- Closes the top of a lift jack, guides its rod and stops its piston. Depths are from the outer tube's rim.
- Outer tube: 50.8 mm outside, mouth 47.8 mm, 21 mm deep. The collar clamps it with 12 kN.
- Pressure tube inside: M33 x 1.5, thread ending 10 mm down, then a 31 mm nose ending 1.5 mm down.
- Oil reservoir between the tubes, filled from above and then sealed.
- Rod: 22.1 mm, pushing sideways with 1.8 kN.
- Bought: bush 25.4 x 15.9 mm; U-cup 28.6 mm outside, 4.8 mm high; wiper 28.6 mm.
- Piston rim, 22.2 to 24.9 mm, stops 0.5 mm down with up to 3.64 kN.
- Indoors, wiped with disinfectant. 4,000 a year.

I turn it from 6061-T6 bar, first one end, then the other in jaws bored to the spigot. Flats of 46 mm and the fill hole follow on the mill.

A 20 mm spigot with an O-ring enters the outer tube, and its shoulder bears on the rim. Inside, about 10 mm of thread pulls on the pressure tube.

The bush sits as high as the wiper allows, which gives the rod the longest guided length. The U-cup lies under it and keeps the reservoir's oil in.

Between piston stop and U-cup is a 2.5 mm wall. The piston pushes on it 2.5 mm inside its support at 28.6 mm diameter: 3,640 x 2.5 / (π x 28.6) = 101 N mm per mm, or 97 MPa.

The 3 mm fill hole runs down at 19.5 mm radius, between thread and O-ring groove. A ball under an M6 screw shuts it. One shallow round groove circles the outside.

CAD program (FreeCAD, mm):

```python
"""Collar, top up; z = 0 is the spigot's lower end, and the outer tube's rim lies at z = 20."""

import math
import FreeCAD as App
import Part
from FreeCAD import Vector

EDGE = 0.3
POINT = 1 / math.tan(math.radians(59))  # length of a 118 degree drill point for each mm of radius
CORE = {6: 5, 8: 6.8, 12: 11, 14: 12.5, 22: 20.5, 33: 31.5}  # tap drills
TUBE_D = 50.8
SEAT_PLAY = 0.1
LARGE_GROOVE = 3
MOUTH_D = 47.8
BARREL_D = 33
NOSE_D = 31
COLLAR_D = TUBE_D
COLLAR_L = 28
COLLAR_AF = 46
FLAT_L = 11
COLLAR_CHAMFER = 0.8
WIRE_GROOVE_AT, WIRE_GROOVE_R, WIRE_GROOVE_D = 4.5, 1.5, 48.8
SPIGOT_L, SPIGOT_GROOVE_D, SPIGOT_GROOVE_AT = 20, 44.5, 12  # for O-ring 44.5 x 2
COLLAR_THREAD, COLLAR_CORE, STOP_AT, STOP_WALL = 11.5, 14, 19.5, 2.5  # the socket's floor stops the piston
BUSH_D = 25.4
BUSH_L = 15.9
ROD_SEAL_D = 28.6
ROD_SEAL_GROOVE = 5.3
WIPER_GROOVE, WIPER_LIP, ROD_WIPER_MOUTH, ROD_GAP = 2, 1.3, 26, 0.3
FILL_R, FILL_D, FILL_BALL = 19.5, 3, 4.5  # fill hole, shut by a ball under a set screw
FILL_THREAD, FILL_SCREW_L, FILL_TAP = 6, 8, 9.7
COLLAR_H = SPIGOT_L + COLLAR_L
ROD_SEAL_AT = STOP_AT + STOP_WALL
ROD_WIPER_AT = COLLAR_H - WIPER_LIP - WIPER_GROOVE
BUSH_AT = ROD_WIPER_AT - BUSH_L
FILL_SEAT = FILL_SCREW_L + FILL_BALL / 2 + math.sqrt(FILL_BALL**2 - FILL_D**2) / 2
FILL_CORE = FILL_SEAT - (CORE[FILL_THREAD] - FILL_D) / 2 * POINT
ROD_D = 22.2


def turned(*corners):
    """A solid of revolution about z, from the (diameter, z) corners of its section."""
    points = [Vector(d / 2, 0, z) for d, z in corners]
    outline = Part.makePolygon(points + points[:1])
    return Part.Face(outline).revolve(Vector(0, 0, 0), Vector(0, 0, 1), 360)


def drill(d, depth, flat=False):
    """A hole down z, with a drill's point under its full depth."""
    return turned((0, 0), (d, 0), (d, -depth), (0, -depth - (0 if flat else d / 2 * POINT)))


def countersink(d, size, at=0):
    return turned((0, at), (d + 2 * size, at), (d, at - size), (0, at - size))


def groove(d0, d1, z, width):
    return turned((d0, z), (d1, z), (d1, z + width), (d0, z + width))


spigot = MOUTH_D - SEAT_PLAY
collar = turned(
    (0, 0),
    (spigot - 2 * COLLAR_CHAMFER, 0),
    (spigot, COLLAR_CHAMFER),
    (spigot, SPIGOT_L),
    (COLLAR_D, SPIGOT_L),
    (COLLAR_D, COLLAR_H - COLLAR_CHAMFER),
    (COLLAR_D - 2 * COLLAR_CHAMFER, COLLAR_H),
    (0, COLLAR_H),
)
collar = collar.cut(groove(SPIGOT_GROOVE_D, COLLAR_D, SPIGOT_GROOVE_AT, LARGE_GROOVE))
collar = collar.cut(
    Part.makeTorus(WIRE_GROOVE_D / 2 + WIRE_GROOVE_R, WIRE_GROOVE_R, Vector(0, 0, SPIGOT_L + WIRE_GROOVE_AT))
)

# Socket of the pressure tube, then the seats of rod seal, bush and wiper
for tool in (
    drill(BARREL_D, COLLAR_THREAD, flat=True),
    countersink(BARREL_D, EDGE),
    drill(CORE[BARREL_D], COLLAR_CORE, flat=True),
    drill(NOSE_D, STOP_AT, flat=True),
    countersink(NOSE_D, (CORE[BARREL_D] - NOSE_D) / 2, -COLLAR_CORE),
    drill(ROD_D + ROD_GAP, COLLAR_H, flat=True),
):
    tool.rotate(Vector(0, 0, 0), Vector(1, 0, 0), 180)
    collar = collar.cut(tool)
for tool in (
    groove(0, ROD_SEAL_D, ROD_SEAL_AT, ROD_SEAL_GROOVE),
    groove(0, BUSH_D, BUSH_AT, BUSH_L),
    countersink(BUSH_D, EDGE, ROD_WIPER_AT),
    groove(0, ROD_SEAL_D, ROD_WIPER_AT, WIPER_GROOVE),
    groove(0, ROD_WIPER_MOUTH, COLLAR_H - WIPER_LIP, WIPER_LIP),
):
    collar = collar.cut(tool)

# Spanner flats and fill hole
for x in (-COLLAR_AF / 2 - FLAT_L, COLLAR_AF / 2):
    collar = collar.cut(Part.makeBox(FLAT_L, COLLAR_D, FLAT_L, Vector(x, -COLLAR_D / 2, COLLAR_H - FLAT_L)))
for tool in (
    drill(FILL_THREAD, FILL_TAP, flat=True),
    countersink(FILL_THREAD, EDGE),
    drill(CORE[FILL_THREAD], FILL_CORE),
    drill(FILL_D, COLLAR_H),
):
    tool.translate(Vector(0, FILL_R, COLLAR_H))
    collar = collar.cut(tool)

result = collar.removeSplitter()
Part.show(result)
```
